A robot's head is turned ±90° by a very small servo, whose shaft would not survive a fall on the head. Design the piece between servo and head so that the blow goes into the body instead. The robot weighs 1.7 kg and stands 350 mm tall, so it topples with about 3 J; stopped within 10 mm, that is a blow of 300 N. Count on it from any direction. The servo gives up to 0.22 N m. 10,000 a year.

The datum is the face of the servo's horn, z up. The horn is a disc, 20 mm across and 2.7 mm thick, with four M2 threads at 45° on a 15 mm circle. A screw head in its middle, 5.6 mm across, reaches z = 3.6. Under it stands an 8.1 mm pilot, and at x = -7.5 a 2.1 mm pin, both 1.2 mm high.

The body surrounds the horn with a collar of 24.2 mm bore, from z = -0.8 to 1, with a 0.5 mm chamfer at its lower edge. Its two halves close round the piece from front and back. Below the collar there is room 33 mm across. A fixed plastic ring, 27 to 32 mm in diameter and open over 13 mm at the back, ends at z = -2.9.

The head's base lies at z = 6, and a sideways blow meets the head at about z = 31. It has an 8.2 mm hole in the middle and 2.7 mm holes at y = ±10. Long M2 screws come down through it into the horn.

The piece turns against fixed plastic in a fall and must slide dry, and its thin flange must stand the blow, so it is die-cast in zinc alloy. Tumbling takes off the flash, which would score the plastic. It weighs 17 g; in acetal it would be 4 g.

It is a cup over the horn, 23.6 mm across at the top and, with its draft, just over 23.7 mm in the collar, which leaves about 0.2 mm there. A sideways blow closes that gap and lands on the body.

For blows from above and below, a 32 mm flange runs round the skirt from z = -2.7 to -1. It has 0.2 mm to the ring below and 0.2 mm to the collar above, so it turns freely but takes the load after a very small movement. A 0.8 mm radius at its root avoids a crack there, and the collar's chamfer clears it.

In acetal, this flange would be too weak for a blow on the side of the head. From straight above, 300 N bends it at the skirt with only 24 MPa, and acetal yields at about 65 MPa. But 300 N at z = 31 tilts the piece with 9.3 N m. That puts up to 9300 / (π × 14.75 × 11.9) = 16.9 N on each millimetre of the skirt's edge, with a lever of 2.85 mm: 6 × 16.9 × 2.85 / 1.7² = 100 MPa. There is no room for a thicker flange between the ring and the collar. Zinc alloy yields at about 210 MPa, twice what the blow asks, and slides dry on plastic too.

The cup is hollow up to z = 4, above the 3.6 mm screw head, under a 2 mm roof. Four posts inside stand on the horn round the long screws, so these clamp solid material and not the roof.

On top, a 7.9 mm spigot centres the head, and two 2.5 mm dowels set its direction.

The model, in OpenSCAD:

```openscad
// Neck, die-cast in zinc alloy. A hub with a thrust flange round its skirt.

$fn = 96;

HUB_LENGTH = 6;  // between the horn and the head
HORN_D = 20;
HORN_THICK = 2.7;
HORN_CIRCLE = 7.5;
JOURNAL_D = 7.9;  // of the spigot: 0.3 free in the head's hole
HUB_D = 23.6;
HUB_SKIRT = 1.5;
NECK_FLANGE = [32, 1.7];  // a blow on the side of the head bends it at 100 MPa, too much for acetal
M2_FREE = 2.2;
DOWEL_D = 2.5;
WALL = 2;
THIN_WALL = 1.6;
DRAFT = 0.7;
THIN_ROOT = THIN_WALL / 2;
BOSS_D = 4.4;

SPIGOT_LENGTH = 1.2;
SPIGOT_CHAMFER = 0.3;
HORN_SCREWS = [45, 135, 225, 315];  // angles on the horn circle
DOWELS = [[0, -10], [0, 10]];  // they enter the head's base
eps = 0.01;

// Radius of the hub's drafted outside at height z.
function hub_r(z) = HUB_D / 2 + (HUB_LENGTH - z) * tan(DRAFT);

// Round post on the hub's top, chamfered at its tip.
module post(d) {
    translate([0, 0, HUB_LENGTH - eps])
        hull() {
            cylinder(h = SPIGOT_LENGTH - SPIGOT_CHAMFER + eps, d = d);
            cylinder(h = SPIGOT_LENGTH + eps, d = d - 2 * SPIGOT_CHAMFER);
        }
}

// Hub and flange in one turned profile, with the fillet at the flange's root.
module body() {
    flange_top = NECK_FLANGE[1] - HORN_THICK;
    root_z = flange_top + THIN_ROOT;
    root_r = hub_r(root_z) + THIN_ROOT / cos(DRAFT);
    steps = 24;
    rotate_extrude()
        polygon(concat(
            [
                [0, HUB_LENGTH],
                [0, -HUB_SKIRT],
                [HORN_D / 2 + 0.3, -HUB_SKIRT],
                [HORN_D / 2 + 0.3, -HORN_THICK],
                [NECK_FLANGE[0] / 2, -HORN_THICK],
                [NECK_FLANGE[0] / 2, flange_top]
            ],
            [for (i = [0 : steps])
                let (a = 270 - i * (90 - DRAFT) / steps)
                [root_r + THIN_ROOT * cos(a), root_z + THIN_ROOT * sin(a)]],
            [[HUB_D / 2, HUB_LENGTH]]
        ));
}

// Screw boss, a radial slot that widens by draft toward the hub's top.
module boss() {
    r = BOSS_D / 2 + 0.2;
    hull()
        for (x = [HORN_CIRCLE, HORN_CIRCLE + 4])
            translate([x, 0, 0])
                cylinder(h = HUB_LENGTH, r1 = r, r2 = r + HUB_LENGTH * tan(DRAFT));
}

// Space for the horn, around the screw bosses.
module room() {
    length = HUB_LENGTH - WALL + HUB_SKIRT + 1;
    r = (HORN_D + 0.1) / 2;
    difference() {
        translate([0, 0, -HUB_SKIRT - 1])
            cylinder(h = length, r1 = r + length * tan(DRAFT), r2 = r);
        for (a = HORN_SCREWS)
            rotate([0, 0, a])
                boss();
    }
}

// Sits over the horn, whose face is z = 0; its spigot and dowels locate the head. It turns clear of the body's collar.
module neck() {
    hole_length = HORN_THICK + HUB_LENGTH + SPIGOT_LENGTH + 2;
    difference() {
        union() {
            body();
            post(JOURNAL_D);
            for (p = DOWELS)
                translate(p)
                    post(DOWEL_D);
        }
        room();
        translate([0, 0, -HORN_THICK - 1])
            cylinder(h = hole_length, r = 2);
        for (a = HORN_SCREWS)
            rotate([0, 0, a])
                translate([HORN_CIRCLE, 0, -HORN_THICK - 1])
                    cylinder(h = hole_length, d = M2_FREE);
    }
}

neck();
```
